- Joins a torch holder's round stem to the end of its arm, so that the torch tilts all round and locks by hand.
- Datum: where the stem's axis (x) crosses the arm's axis (y).
- Stem: 27.94 mm, from x = −21.5 to a 32 mm collar at x = 16.2.
- Arm: tube 22 outside, end face at y = 20, bored 16 mm to a depth of 25. An M3 screw comes through its wall from −x at y = 36.7 and may hold this part.
- Load: torch and hose, 55 N at x = 84.
- With the lock slack, the stem must still be guided without wobble.
- Spatter, gloves, no tools.
- 1,000 a year.

A ring, lugs and a stub at right angles would waste much metal if milled from solid, so I investment-cast the part in A356 and machine the fits.

The ring is bored 28 mm and is 37 long, which fills the stem's seat up to its collar. A ring slit along its whole length would let the stem wobble when slack. So one cut runs along only 26.5 mm of it, and a second goes halfway round. They free a tongue that an M6 wing screw pulls shut through two lugs, while the remaining 10.5 mm stays a whole ring and guides the stem.

The spigot is turned to 16.04 mm and pressed 24 mm into the arm. The load twists it with 55 × 84 = 4.6 N m, or 6 MPa. The arm's M3 screw goes into a tapped hole in the spigot and secures the press fit against turning.

CAD program (build123d, mm):

```python
"""Tilt clamp. Two saw cuts free half of the band as a tongue; the ring beside it stays whole."""

from math import pi
from build123d import *

CLEAR = {2: 2.4, 3: 3.4, 4: 4.5, 5: 5.5, 6: 6.6, 8: 9, 12: 13.5}  # clearance holes, ISO 273
ARM_D = 22
ARM_NEAR = -73
MODULE = 1
RACK_W = 7
RACK_LAND = 8  # toothless, at each end
RACK_M = 3
RACK_PITCH = pi * MODULE
ARM_TEETH = (25, 17)  # of the rack on the arm: beyond the pinion that drives it, and on this part's side
WAX_R = 0.8  # fillets
WAX_STOCK = 0.5  # on machined faces
CORE_STOCK = 1  # in bores
SLIT = 1.5
STEM_Y = -93
STEM_D = 28
RING_D = 33
RING_BAND_D = 35
RING_START = -21
RING_BAND_START = -9
RING_CUT = RING_BAND_START - SLIT
RING_END = 16
RING_LUG_OUT = 24
RING_LUG_D = 15
RING_LUG_W = 17
RING_LUG_TURN = 35  # degrees
TILT_LOCK_M = 6
SPIGOT_D = 16
SPIGOT_L = 24
SPIGOT_PRESS = 0.04
SPIGOT_SHOULDER = ARM_NEAR - STEM_Y
CUT, ASIDE = Mode.SUBTRACT, Mode.PRIVATE


def at_x(x):
    """Drawn in y and z, extruded toward +x."""
    return Plane.YZ.offset(x)


def at_y(y):
    """Drawn in x and z, extruded toward -y."""
    return Plane.XZ.offset(-y)


def circles(plane, d, *centres):
    with BuildSketch(plane) as sketch:
        with Locations(*(centres or [(0, 0)])):
            Circle(d / 2)
    return sketch.sketch


def oblong(plane, u0, u1, v0, v1, r=0):
    with BuildSketch(plane) as sketch:
        with Locations(((u0 + u1) / 2, (v0 + v1) / 2)):
            Rectangle(abs(u1 - u0), abs(v1 - v0))
        if r:
            fillet(sketch.vertices(), r)
    return sketch.sketch


def outline(plane, *corners):
    """A polygon; a third number rounds that corner."""
    with BuildSketch(plane) as sketch:
        Polygon(*[c[:2] for c in corners], align=None)
        for c in corners:
            if len(c) > 2:
                fillet(sketch.vertices().sort_by_distance((c[0], c[1], 0))[0], c[2])
    return sketch.sketch


def lug(plane, d, start, end):
    """A bar with round ends between two centres."""
    with BuildSketch(plane) as sketch:
        SlotCenterPoint(((start[0] + end[0]) / 2, (start[1] + end[1]) / 2), end, d)
    return sketch.sketch


def rack_ends(teeth):
    """The far and near ends of the arm's rack, along the arm from its pinion, as ARM_NEAR and STEM_Y are; its near screw also holds this part."""
    return teeth[0] * RACK_PITCH + RACK_LAND - RACK_PITCH / 2, -teeth[1] * RACK_PITCH - RACK_LAND + RACK_PITCH / 2


def rack_screws(teeth):
    high, low = rack_ends(teeth)
    return high - RACK_W / 2, low + RACK_W / 2


RING_LUGS = Plane.XY.rotated((RING_LUG_TURN, 0, 0))


def tilt_clamp_casting():
    """A ring about x, with a spigot toward +y that goes into the arm."""
    r, band, shoulder = RING_D / 2, RING_BAND_D / 2, SPIGOT_SHOULDER + WAX_STOCK
    with BuildPart() as casting:
        revolve(outline(Plane.XZ, (RING_START, 0), (RING_START, r, WAX_R), (RING_BAND_START - 1.5, r, 1.5),
                        (RING_BAND_START, band, 1), (RING_END, band, WAX_R), (RING_END, 0)), Axis.X)
        for feature in (
            extrude(circles(at_y(0), ARM_D), -shoulder, mode=ASIDE),
            extrude(circles(at_y(0), SPIGOT_D + 2 * WAX_STOCK), -shoulder - SPIGOT_L, mode=ASIDE),
            extrude(lug(RING_LUGS, RING_LUG_D, (0, 0), (0, -RING_LUG_OUT)), RING_LUG_W / 2, both=True, mode=ASIDE),
        ):
            add(feature)
            fillet(casting.edges(Select.NEW), WAX_R)
        extrude(circles(at_x(RING_START), STEM_D - 2 * CORE_STOCK), RING_END - RING_START, mode=CUT)
    return casting.part


def spigot_section():
    """Radii and places along y, from the tip to the shoulder."""
    r, tip = (SPIGOT_D + SPIGOT_PRESS) / 2, SPIGOT_SHOULDER + SPIGOT_L
    return [(r - 0.5, tip), (r, tip - 1.5), (r, SPIGOT_SHOULDER), (ARM_D / 2 + 1, SPIGOT_SHOULDER)]


screw, tip = (0, -RING_LUG_OUT), SPIGOT_SHOULDER + SPIGOT_L
with BuildPart() as clamp:
    add(tilt_clamp_casting())
    revolve(outline(Plane.XY, (0, tip), *spigot_section(), (ARM_D / 2 + 1, tip + 1), (0, tip + 1)), Axis.Y, mode=CUT)
    extrude(circles(at_x(RING_START), STEM_D), RING_END - RING_START, mode=CUT)
    extrude(circles(at_x(0), RACK_M, (rack_screws(ARM_TEETH)[1] - STEM_Y, 0)), -ARM_D, mode=CUT)
    extrude(circles(RING_LUGS, TILT_LOCK_M, screw), RING_LUG_W, mode=CUT)
    extrude(circles(RING_LUGS, CLEAR[TILT_LOCK_M], screw), -RING_LUG_W, mode=CUT)
    extrude(oblong(RING_LUGS, RING_CUT, RING_END, -2 * RING_LUG_OUT, 0), SLIT / 2, both=True, mode=CUT)
    extrude(oblong(RING_LUGS.offset(-SLIT / 2), RING_CUT, RING_CUT + SLIT, -RING_LUG_OUT, RING_LUG_OUT), RING_D, mode=CUT)

result = clamp.part
```
